Each side of a truck's battery bay is closed by a tall, narrow door that comes off for changing the battery. The same door fits both sides. Sizes in mm; heights are from the floor.
- Opening: 230 wide between two bulkheads, from a sill at 130 to a lid edge at 997. The outside must be flush with the truck's side.
- Battery: 210 wide, centred in the opening, up to height 926. Its end lies 7 behind the truck's side.
- Lock: a 34 mm turned cup, welded in on the centre line at height 947.
- Foot: a hook, welded on behind, drops over a peg in the sill. The door is lifted 7 to free it.
- A person may lean on the middle with 300 N; the door must not touch the battery.
- 1,000 a year, handled daily.

Held only at top and foot, the door spans about 816 mm, and a flat 2.5 mm sheet would bend some 55 mm under 300 N. Folding both long edges back by 20 mm cuts that to about 1.6. The gap to the battery is 4.5 mm, so it stays clear, at roughly 105 MPa.

The flanges have a place to go. Between battery and bulkhead there are 10 mm on each side. With the door 224 mm wide, each 2.5 mm flange runs there, 3 mm from the bulkhead and 4.5 from the battery.

S235 sheet is cut by laser and folded twice at an inside radius of 3 mm. Top and foot stay open, which keeps it to two bends. The door runs from height 144 to 973, leaving room below for the hook and above for lifting it off. A 34.2 mm hole takes the lock cup. Cut edges are broken by 0.2 mm, since hands hold them at every battery change.

The part in CadQuery (millimetres):

```python
"""Door."""

import cadquery as cq

BEND_R = 3  # inside radius of a bend
EDGE_BREAK = 0.2
BAY_FRONT = 515
BAY_BACK = 745
DOOR_T = 2.5
DOOR_Z = (144, 973)
DOOR_GAP = 3
DOOR_LOCK_Z = 947


def make_door():
    half = (BAY_BACK - BAY_FRONT) / 2 - DOOR_GAP
    height = DOOR_Z[1] - DOOR_Z[0]
    base = cq.Workplane("XY", origin=(-20, 0, DOOR_Z[0]))
    hollow = (
        base.box(20 - DOOR_T, 2 * (half - DOOR_T), height, centered=(False, True, False))
        .edges("|Z and >X")
        .fillet(BEND_R)
    )
    door = (
        base.box(20, 2 * half, height, centered=(False, True, False))
        .edges("|Z and >X")
        .fillet(BEND_R + DOOR_T)
        .cut(hollow)
    )
    # the cut edges are broken at the bench, but for those of the round hole
    door = door.faces("|Z or <X").edges().chamfer(EDGE_BREAK)
    lock = cq.Workplane("YZ", origin=(0, 0, DOOR_LOCK_Z)).circle(34.2 / 2).extrude(-DOOR_T)
    return door.cut(lock)


result = make_door()
```
